- Holds the two servos that lift a robot arm, and one end of its balance spring.
- Datum: the turntable's centre on its top face; x right, y rear, z up. The shoulder axis runs along x at y = 5, z = 14.8.
- Servo cases fill y −5.2 to 35.2 and z 5.0 to 24.6. Flange screws, 4-40, at y = −9 and 39, z = 9.8 and 19.8. The left servo seats from the left at x = −42.1; the right one from the right at x = 7.8. Their shafts must line up.
- Spring: runs at x = −35.6; its post is fixed at y = 2.9, z = 34.8. Pull up to 17 N.
- Turntable: 4-40 screws from below at (−34, −8), (−34, 22), (−2, 38). No. 2 screws go down into the base horn at (0, ±8.4), (−8.4, 0).
- Arm and horns sweep down to z = 2.8.
- Load: 0.9 N m about the shoulder. 500 a year.

Two separate brackets would leave the turntable to keep the shafts in line. One channel does it directly: a floor with two prongs bent up on each side, each pair reaching round one servo.

The sheet is 2 mm aluminium 5052-H32. It bends at a 2 mm inside radius, gives three turns of 4-40 thread, and as a floor stays 0.8 mm under the sweeping arm. Holes are drilled and tapped in one jig after bending, so bend errors don't shift the shafts up or down, or to the front or rear. They can still tilt them: a prong 1° out of square puts the end of a shaft up to 0.3 mm out of line. Each prong is therefore trued to within 0.5° of square before drilling, which leaves 0.15 mm.

The prongs are 8.5 mm wide and 41.0 mm apart, 0.3 mm clear of the case at each end. The left front prong runs on as a mast, which leans back to the spring's post. At its root the spring bends it by 17 N × 31 mm over 24 mm³, or 22 N/mm², far below yield. Reliefs of 0.5 mm separate the floor from the bends. The part is tumbled and anodised.

The model, in CadQuery:

```python
"""Shoulder bracket. A channel that ties both servos to each other and to the base's horn: a floor and four tapped prongs, one of which rises to a mast for the spring."""

import math

import cadquery as cq

T = 3.2  # 1/8 inch polycarbonate
THREAD = 2.85
TAPPING_CLEAR = 2.4
SERVO_L = 40.4
SERVO_MID = 10.0  # shaft to the middle of the case
FLANGE_T = 2.5
FLANGE_HOLES = [(SERVO_MID + x, y) for x in (-24, 24) for y in (-5, 5)]  # standard servo pattern, 48 x 10
GROMMET_LIP = 0.6
EYELET_RIM = 0.2
SERVO_SEAT = FLANGE_T + GROMMET_LIP + EYELET_RIM  # the face of the plate that carries it
HORN_TOP = 16.8
HORN_R = 8.4
WINDOW_PLAY = 0.6
SHOULDER_Y, SHOULDER_UP = 5.0, 14.8
BRACKET_T, BRACKET_BEND, BEND_RELIEF, PRONG_W, PRONG_H = 2.0, 2.0, 0.5, 8.5, 25.0
PRONG_Y = [SHOULDER_Y + SERVO_MID + s * (SERVO_L + WINDOW_PLAY + PRONG_W) / 2 for s in (-1, 1)]
FLOOR_HOLES = [(-34.0, -8.0), (-34.0, 22.0), (-2.0, 38.0)]  # their screws' heads pass outside the glides that carry the turntable from below, 29.2 mm from its centre at most
TABLE_HORN_HOLES = [(0, -HORN_R), (0, HORN_R), (-HORN_R, 0)]
MAST_KNEE, SPRING_RISE = 14.5, 20.0  # above the shoulder's axis
LINK = 121.0
INSIDE = 50.8  # between the plates of the upper arm, and of the hand
HALF = INSIDE / 2
ARM_SPACERS = [(LINK / 2 + x, y) for x in (-12.7, 12.7) for y in (7.6, -7.6)]
SERVO_Z = HALF - HORN_TOP
OUTER_SERVO_Z = -HALF - T - HORN_TOP
BRACKET_X = (OUTER_SERVO_Z + SERVO_SEAT, SERVO_Z - GROMMET_LIP - EYELET_RIM)  # its outer faces; each servo is screwed on from its own side
SPRING_ANCHOR = (SHOULDER_Y - SPRING_RISE * ARM_SPACERS[2][1] / ARM_SPACERS[2][0], SHOULDER_UP + SPRING_RISE)  # in line with the axis and the upper front spacer
PRONG_HOLES = [(SHOULDER_Y + x, SHOULDER_UP + y) for x, y in FLANGE_HOLES]


def holes(points, d):
    """Round cut-outs, as a sketch to subtract."""
    return cq.Sketch().push(points).circle(d / 2)


outer = BRACKET_BEND + BRACKET_T
middle, flat = sum(BRACKET_X) / 2, BRACKET_X[1] - BRACKET_X[0] - 2 * outer
top, knee = PRONG_H - PRONG_W / 2, (PRONG_Y[0], SHOULDER_UP + MAST_KNEE)

part = (
    cq.Workplane("XY")
    .center(middle, sum(PRONG_Y) / 2)
    .rect(flat - 2 * BEND_RELIEF, PRONG_Y[1] - PRONG_Y[0])
    .extrude(BRACKET_T)
)

for y in PRONG_Y:
    lower_half = cq.Workplane("XY", origin=(middle, y, outer / 2)).box(flat + 2 * outer, PRONG_W, outer)
    bends = (
        cq.Workplane("XZ", origin=(middle, y, outer))
        .slot2D(flat + 2 * outer, 2 * outer)
        .slot2D(flat + 2 * BRACKET_BEND, 2 * BRACKET_BEND)
        .extrude(PRONG_W / 2, both=True)
        .intersect(lower_half)
    )
    part = part.union(bends)

for x, tops in ((BRACKET_X[0], (knee[1], top)), (BRACKET_X[1] - BRACKET_T, (top, top))):
    for y, z in zip(PRONG_Y, tops):
        prong = (
            cq.Workplane("YZ", origin=(x, 0, 0))
            .moveTo(y, (outer + z) / 2)
            .rect(PRONG_W, z - outer)
            .extrude(BRACKET_T)
            .moveTo(y, z)
            .circle(PRONG_W / 2)
            .extrude(BRACKET_T)
        )
        part = part.union(prong)

mast_angle = math.degrees(math.atan2(SPRING_ANCHOR[1] - knee[1], SPRING_ANCHOR[0] - knee[0]))
mast = (
    cq.Workplane("YZ", origin=(BRACKET_X[0], 0, 0))
    .moveTo(*[(a + b) / 2 for a, b in zip(knee, SPRING_ANCHOR)])
    .slot2D(math.dist(knee, SPRING_ANCHOR) + PRONG_W, PRONG_W, mast_angle)
    .extrude(BRACKET_T)
)
part = part.union(mast)

prong_holes = (
    cq.Workplane("YZ", origin=(BRACKET_X[0], 0, 0))
    .placeSketch(holes(PRONG_HOLES + [SPRING_ANCHOR], THREAD))
    .extrude(BRACKET_X[1] - BRACKET_X[0])
)
floor_holes = (
    cq.Workplane("XY")
    .placeSketch(holes(FLOOR_HOLES, THREAD), holes(TABLE_HORN_HOLES, TAPPING_CLEAR))
    .extrude(BRACKET_T)
)

result = part.cut(prong_holes).cut(floor_holes)
```
